Background: a hinged, see-through hood covers the plate in a lab washer. This is its left end wall. Datum: the pivot's axis; y back, z up, mm.

- It closes the end of a bent acrylic sheet 3 thick. The sheet's outside runs level at z 8 from y 7 to y −90, bends with an outer radius of 6, and drops forward at 15 degrees to z −56. The joint must be clear and need no screws.
- A hinge pin's flat paddle, 8 × 3 and 3 long, enters at the pivot with its length along y. It turns the hood against 0.06 N m of friction.
- A bulkhead stands at y 11.5. When shut, the hood rests on pads there, 1.5 thick.
- The hood opens 111.5 degrees, front edge upward, until the sheet's top leans on the bulkhead's rounded upper edge, 14 mm from the pivot. On the way there it must not touch the bulkhead.
- The user should see the plate from the side. 300 a year.

Since it must be clear and join acrylic without screws, the wall is acrylic too, 3 mm thick, laser-cut and fixed with solvent cement. The laser leaves stress in the edges, which cement would craze, so the wall is annealed before it is joined: two hours at 80 °C, then slow cooling. It stays flat, so no form or mould is needed.

Its outline follows the bent sheet along the top and down the leaning front, with the same 6 mm radius at the brow, so the edges lie flush. It stops at z −50, 6 mm above the sheet's lip.

The rear edge stands at y 10, level with the pads' faces. As the hood opens, the upper rear corner swings towards the bulkhead. A square corner at y 10, z 8 would reach 12.8 mm from the pivot and strike it at 11.5 mm. The corner is cut from z 4 to y 7, which brings it down to 10.8 mm.

The paddle's slot is 8.3 × 3.3 mm, with 0.15 mm all round for adhesive. About 6 mm of acrylic remains between slot and edge.

CAD program (FreeCAD, mm):

```python
"""Left cheek."""

import math

import FreeCAD as App
import Part
from FreeCAD import Vector

LEFT = -165
BULKHEAD = 147
GAP = 0.3
HOOD_W = 163
ACRYLIC = 3
HOOD_LEAN = 15
HOOD_TOP = 8
HOOD_BROW = -90
CHEEK_FOOT = -50
HOOD_AT, TOP_REAR = Vector(LEFT + HOOD_W / 2, 135.5, 174), 7  # the pivot lies under the top, whose rear edge swings down behind it
PADDLE = (8, 3)
PAD = (6, 10, 1.5)
HINGE_BACK = BULKHEAD - HOOD_AT.y
HOOD_REAR = HINGE_BACK - PAD[2]


def hood_front(z):
    """y of the hood's front at height z."""
    return HOOD_BROW - (HOOD_TOP - z) * math.tan(math.radians(HOOD_LEAN))


x0 = -ACRYLIC / 2
outline = [
    (HOOD_REAR, CHEEK_FOOT),
    (HOOD_REAR, HOOD_TOP / 2),
    (TOP_REAR, HOOD_TOP),
    (HOOD_BROW, HOOD_TOP),
    (hood_front(CHEEK_FOOT), CHEEK_FOOT),
]
points = [Vector(x0, y, z) for y, z in outline]
cheek = Part.Face(Part.makePolygon(points + points[:1])).extrude(Vector(ACRYLIC, 0, 0))

# round the brow, then the two corners at the foot
brow = Vector(0, HOOD_BROW, HOOD_TOP)
cheek = cheek.makeFillet(2 * ACRYLIC, [e for e in cheek.Edges if (e.CenterOfMass - brow).Length < 1e-3])
foot = [e for e in cheek.Edges if abs(e.CenterOfMass.x) < 1e-3 and abs(e.CenterOfMass.z - CHEEK_FOOT) < 1e-3]
cheek = cheek.makeFillet(1, foot)

# slot for the hinge paddle
r = (PADDLE[1] + GAP) / 2
c = (PADDLE[0] + GAP) / 2 - r
slot = Part.Wire([
    Part.LineSegment(Vector(x0, -c, -r), Vector(x0, c, -r)).toShape(),
    Part.Arc(Vector(x0, c, -r), Vector(x0, c + r, 0), Vector(x0, c, r)).toShape(),
    Part.LineSegment(Vector(x0, c, r), Vector(x0, -c, r)).toShape(),
    Part.Arc(Vector(x0, -c, r), Vector(x0, -c - r, 0), Vector(x0, -c, -r)).toShape(),
])
cheek = cheek.cut(Part.Face(slot).extrude(Vector(ACRYLIC, 0, 0)))

result = cheek
Part.show(result)
```
